Inside a robot's forearm, three shafts run one within another. This is the middle one. It takes the wrist-bend drive from a gearwheel at the elbow to a pinion at the wrist.

Both have splined bores for 34 involute teeth of module 0.8, with a pressure angle of 20°. Measured from the start of the wheel's splines, these run to 35 mm, and the pinion's run from 667 to 698 mm. A seal lies just behind the wheel's splines. A Ø18 shaft turns inside, and the tube outside has a Ø34 bore; neither may be touched. The forearm is aluminium and grows more than steel as it warms, so nothing may bind endways. Peak torque is 14.4 N·m, and the speed reaches 2,400 rpm. Plan for 1,500 a year.

Torque is small here; room and speed decide. Between a Ø18 shaft and a Ø34 bore I take a tube of 30 outside and 22 inside, which leaves 2 mm all round on both sides. Carried at its ends, it would whirl near 10,000 rpm, four times its top speed.

It is drawn, tempered 42CrMo4 tube, 692 mm long, with a 22 mm spline hobbed at each end. The hob needs somewhere to run out, so an 11 mm neck of Ø25 follows each spline. That neck is the weakest place: 14,400 / 1,230 mm³ = 12 MPa in shear.

The tube slides in both hubs and can float 3 mm either way before its Ø30 body meets one of them. Over 0.67 m and 50 K, aluminium outgrows steel by about 0.3 mm, so that is plenty. No rings or screws hold it.

The part in CadQuery (millimetres):

```python
"""B tube. z runs along the forearm toward the wrist: the wheel's splines start at z = 198, and the tube at z = 203."""

import math
import cadquery as cq

SPLINED = 0.12
LEAD_IN = 0.5
PRESSURE_ANGLE = 20


def polar(r, angle):
    return r * math.cos(math.radians(angle)), r * math.sin(math.radians(angle))


SPLINE_MODULE = 0.8
SPLINE_COUNT = 34
RUN_OUT = 11
B_SPLINES = [(x, x + 22) for x in (203, 873)]  # (start, end)
SPLINE_TIP = SPLINE_MODULE * (SPLINE_COUNT + 2)


def half_section():
    """(radius, z) round the wall of the tube, with its necks and a lead-in on each end."""
    (start, first_end), (last_start, end) = B_SPLINES
    tip, outside, neck, bore = SPLINE_TIP / 2, 30 / 2, 25 / 2, 22 / 2
    return [
        (tip - LEAD_IN, start),
        (tip, start + LEAD_IN),
        (tip, first_end),
        (neck, first_end),
        (neck, first_end + RUN_OUT),
        (outside, first_end + RUN_OUT),
        (outside, last_start - RUN_OUT),
        (neck, last_start - RUN_OUT),
        (neck, last_start),
        (tip, last_start),
        (tip, end - LEAD_IN),
        (tip - LEAD_IN, end),
        (bore + LEAD_IN, end),
        (bore, end - LEAD_IN),
        (bore, start + LEAD_IN),
        (bore + LEAD_IN, start),
    ]


def flank(module, count, backlash, steps):
    """(radius, half the tooth's angle) up an involute flank, from root to tip."""
    pitch_r, alpha = module * count / 2, math.radians(PRESSURE_ANGLE)
    base, root, tip = pitch_r * math.cos(alpha), pitch_r - 1.25 * module, pitch_r + module
    points = []
    for k in range(steps + 1):
        r = root + (tip - root) * k / steps
        roll = math.acos(min(base / r, 1))
        points.append((r, math.degrees((math.pi * module / 2 - backlash) / (2 * pitch_r) + math.tan(alpha) - alpha - math.tan(roll) + roll)))
    return points


def tooth_gaps(start, end):
    """The gaps of a spur gear with a tooth on +x."""
    side = [polar(r, 180 / SPLINE_COUNT - half) for r, half in flank(SPLINE_MODULE, SPLINE_COUNT, SPLINED, 6)]
    other, out = [(x, -y) for x, y in side], side[-1][0] + SPLINE_MODULE / 2
    gap = (
        cq.Workplane("XY", origin=(0, 0, start))
        .moveTo(*side[0])
        .spline(side[1:], includeCurrent=True)
        .lineTo(out, side[-1][1] + 0.3 * SPLINE_MODULE)
        .lineTo(out, other[-1][1] - 0.3 * SPLINE_MODULE)
        .lineTo(*other[-1])
        .spline(other[-2::-1], includeCurrent=True)
        .close()
        .extrude(end - start)
        .val()
    )
    return (
        cq.Workplane("XY")
        .polarArray(0, 180 / SPLINE_COUNT, 360, SPLINE_COUNT)
        .eachpoint(lambda place: gap.moved(place))
    )


part = cq.Workplane("XZ").polyline(half_section()).close().revolve(360, (0, 0), (0, 1))
for start, end in B_SPLINES:
    part = part.cut(tooth_gaps(start, end))

result = part
```
